Two identical insulating shells close over a ring core, one from each face, and carry the winding of a variable transformer. We need 960 a year.

The core is 314 mm outside, 180 mm inside and 45 mm high. Over it go 266 turns of copper strip, 2.24 × 4.5 mm (2.34 mm over the enamel), standing on edge and spread evenly over 334°. Between radii 121.5 and 154.5 mm the turns form a brush track. It is bedded in poured resin and ground down 0.3 mm. The turns must keep their spacing there, and nothing nearer the bore may reach the grinding plane.

The coil stands on its turns, on a 3 mm pad over a cast base. An 8 mm hole in the base, at radius 135 mm in the middle of the unwound gap, must fix the coil's angle. The pad has a 9 mm hole at the same place.

The winding carries up to 280 V and runs an estimated 50 K above a 40 °C room.

At about 90 °C the shell must insulate and keep its shape, so it is compression-moulded phenolic. At 960 a year a mould pays, and one mould serves both faces.

The walls are 3 mm, and 4 mm lies over the core near the bore. Where these two meet, the rounded corner leaves only 1.5 mm over the core's edge; at even 3 kV/mm that holds 4.5 kV, ample for 280 V. The turns fit side by side only outside radius 107 mm; further in they need two layers. So the track stands 5.5 mm higher than the inner floor, with a ramp between. Two layers of 4.5 mm then end 1 mm below the top of the track turns.

The corners have a 9 mm radius, which limits the strip's stretch to 2.25/11.25 = 20%. On the outer corner 267 teeth, 0.9 mm wide, space the turns: 265 between them, and one outside each end turn. Without these last two, only the two ribs would stop the end turns, and only after these had strayed 1.1 to 1.9 mm. Between its two teeth a turn has about 0.1 mm of play to each side.

A trough 2 mm deep lets resin run under the track. In the gap a tapered peg stands 11.5 mm above the track floor: past 4.5 mm of strip and the 3 mm pad, then 4 mm into the base. On the upper shell it serves no purpose and is in the way: the ground track lies 4.2 mm above the track floor, so the peg stands 7.3 mm proud of the grinding plane. There it is sawn off level with the track floor before winding.

The model, in FreeCAD:

```python
"""End form. A half shell over the core, whose middle is the origin, with a trough for the track's resin; teeth space the turns and hold the end ones, and two ribs stand beyond these."""

import math

import FreeCAD as App
import Part
from FreeCAD import Vector

DRAFT = 2
PAD_T = 3
CORE_R, CORE_H = (90, 157), 45  # 1.66 T at 280 V and 50 Hz
TURNS = 266
WIRE = (2.24, 4.5)
FORM_WALL, FORM_FLOOR, FORM_PLAY, FORM_CORNER = 3, 4, 0.5, 2 * WIRE[1]  # the corners stretch the enamel by 20%
TRACK_R, TRACK_RISE, TRACK_RAMP = 121, WIRE[1] + 1, 14  # every other turn runs down the ramp, so that two layers lie lower than the track
BACKING_R = (123, 150)
BACKING_T = 2
TOOTH, TOOTH_IN = (4, 0.9, 4), 1.5  # teeth on the end form's outer corner space the turns
PEG_D, PEG_IN, PEG_AT = 8, 4, (0, -135)  # the lower end form's peg enters the base, so that all coils stand at the same angle; the upper one's is sawn off before winding
WOUND_ARC = 334
FORM_R = (CORE_R[0] - FORM_WALL - 2 * FORM_PLAY, CORE_R[1] + FORM_WALL + 2 * FORM_PLAY)
COMMON_ANGLE, TURN_ANGLE = 90 - WOUND_ARC / 2, WOUND_ARC / TURNS
ORIGIN, Z = Vector(0, 0, 0), Vector(0, 0, 1)


def pair(pitch):
    return [-pitch / 2, pitch / 2]


def outline(points):
    """A closed outline in the XZ plane; a third number rounds that corner."""
    corners = [Vector(p[0], 0, p[1]) for p in points]
    edges, ends = [], []
    for i, p in enumerate(points):
        corner = corners[i]
        if len(p) > 2 and p[2]:
            back = (corners[i - 1] - corner).normalize()
            ahead = (corners[(i + 1) % len(corners)] - corner).normalize()
            half = back.getAngle(ahead) / 2
            start = corner + back * (p[2] / math.tan(half))
            end = corner + ahead * (p[2] / math.tan(half))
            middle = corner + (back + ahead).normalize() * (p[2] / math.sin(half) - p[2])
            edges.append(Part.Arc(start, middle, end).toShape())
            ends.append((start, end))
        else:
            ends.append((corner, corner))
    for a, b in zip(ends, ends[1:] + ends[:1]):
        edges.append(Part.makeLine(a[1], b[0]))
    return Part.Face(Part.Wire(Part.sortEdges(edges)[0]))


def ring(inner, outer, height):
    return Part.makeCylinder(outer, height).cut(Part.makeCylinder(inner, height))


def rib(length, width, height):
    """A drafted bar that stands on the XY plane."""
    inset = height * math.tan(math.radians(DRAFT))
    x, y = length / 2, width / 2
    wedge = Part.makeWedge(-x, 0, -y, -y + inset, -x + inset, x, height, y, y - inset, x - inset)
    return wedge.rotated(ORIGIN, Vector(1, 0, 0), 90)


def coil_end(inner, outer, low, high, corner):
    """The upper edge of a section through the coil, from outside in: high under the track, low toward the bore."""
    return [(outer, high, corner[1]), (TRACK_R, high, 0), (TRACK_R - TRACK_RAMP, low, 0), (inner, low, corner[0])]


(inner, outer), floor, rim = FORM_R, CORE_H / 2, 0.25
top = floor + FORM_FLOOR + TRACK_RISE
trough = top - BACKING_T
edge = coil_end(inner + FORM_PLAY, outer - FORM_PLAY, floor + FORM_FLOOR, top, (FORM_CORNER, FORM_CORNER))
form = outline([(outer, rim), *edge, (inner, rim), (inner + FORM_WALL, rim), (CORE_R[0] - FORM_PLAY, floor, FORM_PLAY),
                (CORE_R[1] + FORM_PLAY, floor, FORM_PLAY), (outer - FORM_WALL, rim)]).revolve(ORIGIN, Z, 360)
form = form.cut(ring(*BACKING_R, BACKING_T).translated(Vector(0, 0, trough)))

bar = rib(BACKING_R[1] - BACKING_R[0] + 2, 2.5, BACKING_T + 3).translated(Vector(sum(BACKING_R) / 2, 0, trough))
ribs = [bar.rotated(ORIGIN, Z, a - 90) for a in pair(360 - WOUND_ARC - 2)]

peg_r, peg_h = PEG_D / 2 + 0.1, BACKING_T + WIRE[1] + PAD_T + PEG_IN
peg = Part.makeCone(peg_r, peg_r - peg_h * math.tan(math.radians(DRAFT / 2)), peg_h, Vector(*PEG_AT, trough))

tooth = Part.makeBox(*TOOTH, Vector(outer - FORM_PLAY - TOOTH_IN - TOOTH[0], -TOOTH[1] / 2, top - TOOTH_IN - TOOTH[2]))
teeth = [tooth.rotated(ORIGIN, Z, COMMON_ANGLE + i * TURN_ANGLE) for i in range(TURNS + 1)]  # one outside each end turn too

result = form.multiFuse([*ribs, peg, *teeth]).removeSplitter()
Part.show(result)
```
